Each axis of a tilting machine table is locked by squeezing ten turning discs between eleven fixed ones. Please design the fixed disc.

All diameters are about the clamp's axis. The disc sits in a 162 mm casting bore. Its rim is gripped between spacers of 144 mm bore by thirteen M5 screws on a 152 mm circle, every 22.5 degrees from 45 to 315. The turning discs are 132 mm across, and the piston presses on a band from 116 to 132 mm.

When air comes on, the band of the disc nearest the piston must move 1.0 mm along the axis, and spring back afterwards. It may have no play in rotation. The clamp holds 800 Nm on 20 faces, so a disc with two working faces takes 80 Nm. It works in oil. We need 6,600 a year.

A splined disc could slide, but it would rattle. This one is bolted fast at its rim, and its friction band hangs on straps that bend along the axis and stay stiff in rotation.

Two staggered rows of six slits, at radii 66.5 and 71.5 mm, leave twelve straps 4 mm wide and about 30 mm long. Taken as a straight beam held at both ends, a strap moved 1.0 mm sees 3 × 206,000 × 0.4 × 1.0 / 30² = 275 MPa. That calls for spring steel, and for thin stock: at 0.8 mm the stress would double.

The bore is 116 mm, to match the piston's band. The first slit starts at radius 66 mm, where the turning discs end, so they never rub on the straps. The outer slits end at the spacers' bore.

The disc is laser-cut from hardened 0.4 mm strip. Its narrowest web, between slit and screw hole, is 1.25 mm, three times the thickness.

The model, in FreeCAD:

```python
"""Fixed disc."""

import FreeCAD as App
import Part
from FreeCAD import Vector
from math import cos, degrees, radians, sin

CLEAR = {5: 5.5, 6: 6.6, 8: 9, 10: 11}
PISTON_D = 162
DISC_T = 0.4
DISC_BORE = 116
PACK_D = PISTON_D - 0.5
SLIT_W = 1
BRIDGE_W = 6
FIXED_SLITS = (6, 66.5, 71.5)


def polar(r, angle):
    return Vector(r * cos(radians(angle)), r * sin(radians(angle)), 0)


def circle_of(d, count, start=0):
    return [polar(d / 2, start + 360 * i / count) for i in range(count)]


def slot_arc(r, half, width, height):
    w = width / 2
    outer = Part.Arc(polar(r + w, -half), polar(r + w, 0), polar(r + w, half))
    end = Part.Arc(polar(r + w, half), polar(r, half) + polar(w, half + 90), polar(r - w, half))
    inner = Part.Arc(polar(r - w, half), polar(r - w, 0), polar(r - w, -half))
    start = Part.Arc(polar(r - w, -half), polar(r, -half) + polar(w, -half - 90), polar(r + w, -half))
    wire = Part.Wire([arc.toShape() for arc in (outer, end, inner, start)])
    return Part.Face(wire).extrude(Vector(0, 0, height))


PACK_SCREWS = circle_of(152, 16)[2:-1]
bore = DISC_BORE
d = PACK_D
thickness = DISC_T
holes = PACK_SCREWS
screw = 5
slits = FIXED_SLITS

count, *rows = slits
flat = Part.makeCylinder(d / 2, thickness)
cuts = [Part.makeCylinder(bore / 2, thickness)]
for hole in holes:
    cuts.append(Part.makeCylinder(CLEAR[screw] / 2, thickness, hole))
for row, r in enumerate(rows):
    half = 180 / count - degrees((BRIDGE_W + SLIT_W) / 2 / r)
    slot = slot_arc(r, half, SLIT_W, thickness)
    for i in range(count):
        angle = 180 * row / count + 360 * i / count
        cuts.append(slot.rotated(Vector(0, 0, 0), Vector(0, 0, 1), angle))

result = flat.cut(cuts)
Part.show(result)
```
